Ball baskets hang beside a platform's handrail, a 25 mm square tube with M6 threads in its top, and come off by hand. Two of these pieces carry each basket. Taking the M6 axis as datum, the basket's 14 mm steel rim rod runs parallel to the rail, 23 mm outward, and lies on top of the piece. Below it a 14 mm steel strut hangs 19.5 mm outward and leans on the rail structure lower down. A knob with a 10 mm hub clamps the piece to the tube. Nothing may stick out past the rail's inner face. When someone leans on the far rim with 200 N, each piece passes about 50 N m from rod to strut. We need 400 a year, for indoor use.

The clamp locates the basket and takes some 160 N of outward pull; the real work lies between rod and strut, which are both welded to this piece. If the whole 50 N m bends a section 44 mm wide and 6 mm thick, the stress is 50,000 / 264 = 189 MPa. S355 bears that. With 4 mm it would reach 426 MPa and yield.

The plate is 42 mm across the rail. Its inner edge is flush with the tube, 12.5 mm from the screw, and its outer edge reaches 29.5 mm. That leaves 3 mm of plate beyond the strut for the weld. The 6.6 mm hole gives the knob's stud a little play, so both knobs of a basket find their threads.

It is laser-cut with 4 mm corners and small enough to tumble, which matters where hands reach for balls. Then it is welded and coated with the hoop.

CAD program (build123d, mm):

```python
"""Hoop tab, about the middle of its underside; +x points outward from the rail, and the M6 axis is at x = -8.5."""

import math
from build123d import *

CLEAR = {2.5: 2.9, 3: 3.4, 4: 4.5, 5: 5.5, 6: 6.6, 8: 9, 12: 13}  # clearance holes
RAIL = (25, 25, 3, 4.5)
TAB = (42, 44, 6)
TAB_HOLE_X = -RAIL[0] / 2 + TAB[0] / 2


def break_edges(sheet, t, size):
    """Breaks the cut edges of a sheet piece on both faces, but for its round holes."""
    across = lambda edge: math.isclose(edge.length, t, abs_tol=0.01)
    if size:
        rims = [face for face in sheet.faces() if any(map(across, face.edges()))]
        chamfer([edge for rim in rims for edge in rim.edges() if not across(edge) and not edge.is_closed], size)


size = TAB
corner = 4
holes = [(-TAB_HOLE_X, 0, CLEAR[6])]
edge = 0

with BuildPart() as part:
    with BuildSketch():
        RectangleRounded(size[0], size[1], corner)
        for x, y, d in holes:
            with Locations((x, y)):
                Circle(d / 2, mode=Mode.SUBTRACT)
    extrude(amount=size[2])
    break_edges(part, size[2], edge)

result = part.part
```
